- The pin on a parcel locker's door by which a latch holds it shut.
- Datum: the face on the door where it stands; depth runs into the locker.
- Door: an M5 stud sticks out 8.5 mm.
- Frame: a 16 mm hole, from 5.5 to 25.5 mm deep.
- Latch: a guide 11 mm high that ends at 43.5. Its hook, 4 mm thick, comes in from above on half the doors and from below on the others, between 30 and 35.1, as far as 2.2 mm from the pin's axis.
- The door swings on a hinge 300 mm away, so the pin enters on an arc.
- Load: 200 N pull on the hook.
- Wet when the door is open; no paint may rub off.
- 800 a year.

Everything on this pin is round, and it must slide uncoated in the wet for years, so it is turned from 10 mm bar in stainless 303, which cuts freely.

It is 41.5 mm long and stops 2 mm short of the guide's end. A groove 6 mm wide, from 29.5 to 35.5, gives the hook about 0.5 mm of play at each side. The neck in it is 4 mm thick, just clear of the hook's tip. At 200 N the straight pull gives 16 MPa. The hook bears on one side only, about 3.5 mm off the axis, so bending adds 111 MPa. The sum of 127 MPa stays below the 190 MPa at which 303 yields.

The nose tapers from 10 to 3 mm over its last 4.5 mm. That pushes the hook aside as the door closes and forgives the arc and a door that hangs a little low.

The foot is tapped M5, 12 mm deep, for the 8.5 mm of stud. A 3 mm cross hole takes a tommy bar to tighten it, as a round pin offers no grip for a spanner.

CAD program (OpenSCAD, mm):

```openscad
// Striker. z runs into the locker; the datum, the face on which the foot stands, is at z = 1.5.

$fn = 96;

SHEET = 1.5;
DOOR_FACE = -2;
STRIKER_D = 10;
STIFFENER_T = 2;

DOOR_BACK = DOOR_FACE + SHEET;
STRIKER_FOOT = DOOR_BACK + STIFFENER_T;
STRIKER = [
    [0, 43], [1.5, 43], [STRIKER_D / 2, 38.5], [STRIKER_D / 2, 37],
    [2, 37], [2, 31], [STRIKER_D / 2, 31],
    [STRIKER_D / 2, STRIKER_FOOT], [0, STRIKER_FOOT]
];

// A drilled hole with its point; z looks out of the hole.
module blind_hole(diameter, depth) {
    point = diameter / 2 / tan(59);
    turned([[0, 1], [diameter / 2, 1], [diameter / 2, -depth], [0, -depth - point]]);
}

// A round piece from its (radius, z) outline.
module turned(profile) {
    rotate_extrude()
        polygon(profile);
}

difference() {
    turned(STRIKER);

    translate([0, 0, STRIKER_FOOT])
        rotate([180, 0, 0])
            blind_hole(5, 12);

    // for a tommy bar
    translate([0, 0, 21])
        rotate([90, 0, 0])
            cylinder(d = 3, h = 2 * STRIKER_D, center = true);
}
```
